A switchgear cabinet of 2 mm sheet, 800 wide, has lips folded in along both sides of its door opening, with their free edges 670 apart, but nothing across the top and bottom. The door carries a foam gasket 18 wide, which at each end runs 14 to 32 from the cabinet's outer face and needs a flat, unbroken frame to press on, against dust and spray. A mounting plate whose edge lies 55 from that outer face must still go in straight through the opening; two pieces a cabinet, eight a year.

The gasket only seals if the frame is in one plane all the way round, so the missing sides have to lie flush with the folded lips. A flat strip of the same 2 mm DC01 does that, welded edge to edge between them and to the cabinet's end sheet. The seam along the end sheet lies outside the gasket, and the gasket crosses the seams at both ends of the strip, so all three are welded without a gap, and the two at the ends are ground flush on the door's side.

It is 670 long, to fill the gap. At 35 wide, starting behind the 2 mm end sheet, it reaches 37 from the outer face: 5 mm past the gasket, for a door that hangs a little low, and 18 mm short of the mounting plate. Folding the strip out of the end sheet would save a weld, but would add a bend and notched corners. As a plain laser-cut rectangle it fits top and bottom alike.

CAD program (CadQuery, mm):

```python
"""Cabinet lip."""

import cadquery as cq

SHEET = 2
CABINET_W = 800
LIP = 65
END_LIP = 35


def make_cabinet_lip():
    """Closes the frame that the door's gasket bears on, above and below."""
    return cq.Workplane("XY").box(
        CABINET_W - 2 * LIP, END_LIP, SHEET, centered=(True, False, False)
    )


result = make_cabinet_lip()
```
